Lifting a wafer carrier must make this part drop and bar 25 wafers; setting it down on a stage (z = 0) must push it back and free them. In mm from the carrier's middle plane (x) and front (y), the 150 mm wafers centre on (0,100), on shelves at z = 22.5 and every 10 above, in slots 5 high between ribs ending at x = 66, and may slip 5 forward under 7 N in all. The part has a channel from x = 61.5 to 87.5 and y = 39.5 to 57.5, a window 10.2 by 16.2 at (81.5,48.5) in a base whose upper face is at z = 5, a top plate at z = 285 on acetal walls, and a 4 mm pin at (81,48.5) down to z = 260, inside a 6 mm spring that is 12.5 long on the stage; 400 a year serve both sides, washed, at 15 to 60 °C.

Wafers touch this part, so it is dissipative acetal, milled from strip. On the stage its 5 mm teeth stand 0.5 mm below the ribs, out of the wafers' way. The foot is 12.5 mm long up to its shoulder, so the comb drops 7.5 mm before it meets the base. Each tooth then stands 2 mm above its shelf.

The teeth reach in to x = 62. A centred wafer meets their rounded corners after 44.5 − √(76² − 63²) = 2.0 mm; ending at the ribs, they would let it slip 8.6 mm. Ramps of 3 × 3 mm under both edges push a wafer back, and let one comb serve either side.

The head has a 7.5 mm bore, 12 mm deep, for the spring, then a 4.2 mm bore for the pin, which still holds 5 mm when dropped. Cross holes drain both bores at the back. The top ends 0.5 mm below the plate, and keeps that gap at 60 °C, as the walls grow with the comb.

The model, in FreeCAD:

```python
"""Lock comb. Teeth toward -x; the last is the head. The spine runs on past the shoulder as the foot, whose sole is at z = 0.
x and y run from the comb's own middle, which stands at (74.25, 48.5) in the carrier."""

import FreeCAD as App
import Part
from FreeCAD import Vector

SLOTS, PITCH, SLOT_W = 25, 10, 5
WALL_H = 280
SEAT_T = 5
COMB_W = 16
TOOTH_DROP = 0.5
TOOTH_X = 62  # the teeth stand proud of the ribs, to stop a wafer close to its seat and too steeply to wedge
TOOTH_H, SPINE_T, TOOTH_R = 14.5, 10, 1
RAMP = 3  # under each tooth; pushes a wafer home as the comb drops
STROKE = 7.5
OVERTRAVEL = 0.5
PLAY = 0.2
SPRING_BORE, SPRING_DEPTH = 7.5, 12
PIN_X = 81
PIN_HOLE = 28
DRAIN_D = 3
DOWEL_D = 4
WALL_Z = SEAT_T + WALL_H / 2
FIRST_SLOT_Z = WALL_Z - (SLOTS - 1) / 2 * PITCH
FIRST_TOOTH_Z = FIRST_SLOT_Z + SLOT_W / 2 - TOOTH_DROP
COMB_T, COMB_L = TOOTH_H + SPINE_T, SEAT_T + WALL_H - OVERTRAVEL
COMB_X = TOOTH_X + COMB_T / 2
FOOT_L = SEAT_T + STROKE
PIN_BORE = DOWEL_D + PLAY
DRAIN_ZS = [COMB_L - depth + DRAIN_D / 3 for depth in (SPRING_DEPTH, PIN_HOLE)]


def both_sides(points):
    """The points of the right side, then their mirror images on the way back."""
    return points + [(-x, y) for x, y in reversed(points)]


def tooth_outline(height):
    """Ramped at both lower corners, so that one comb serves either side."""
    return both_sides([(COMB_W / 2 - RAMP, 0), (COMB_W / 2, RAMP), (COMB_W / 2, height)])


def make_tooth(z, height):
    points = [Vector(roots, y, z + up) for y, up in tooth_outline(height)]
    face = Part.Face(Part.makePolygon(points + points[:1]))
    return face.extrude(Vector(-TOOTH_H, 0, 0))


*teeth, head = [FIRST_TOOTH_Z + i * PITCH for i in range(SLOTS)]
roots = TOOTH_H - COMB_T / 2
spine = Part.makeBox(SPINE_T, COMB_W, COMB_L, Vector(roots, -COMB_W / 2, 0))
shoulder = Part.makeBox(
    TOOTH_H, COMB_W, FIRST_TOOTH_Z - SLOT_W - FOOT_L, Vector(-COMB_T / 2, -COMB_W / 2, FOOT_L)
)
blocks = [shoulder] + [make_tooth(z, PITCH - SLOT_W) for z in teeth] + [make_tooth(head, COMB_L - head)]
comb = spine.fuse(blocks).removeSplitter()

tip_edges = [e for e in comb.Edges if abs(e.CenterOfMass.x + COMB_T / 2) < 1e-4]
comb = comb.makeFillet(TOOTH_R, tip_edges)

pin_x = PIN_X - COMB_X
top, down = Vector(pin_x, 0, COMB_L), Vector(0, 0, -1)
pin_hole = Part.makeCylinder(PIN_BORE / 2, PIN_HOLE, top, down)
spring_hole = Part.makeCylinder(SPRING_BORE / 2, SPRING_DEPTH, top, down)
# Both bores drain behind the spine, away from the wafers
drains = [Part.makeCylinder(DRAIN_D / 2, SPINE_T, Vector(pin_x, 0, z), Vector(1, 0, 0)) for z in DRAIN_ZS]
comb = comb.cut(pin_hole.fuse(spring_hole)).cut(drains)

result = comb.removeSplitter()
Part.show(result)
```
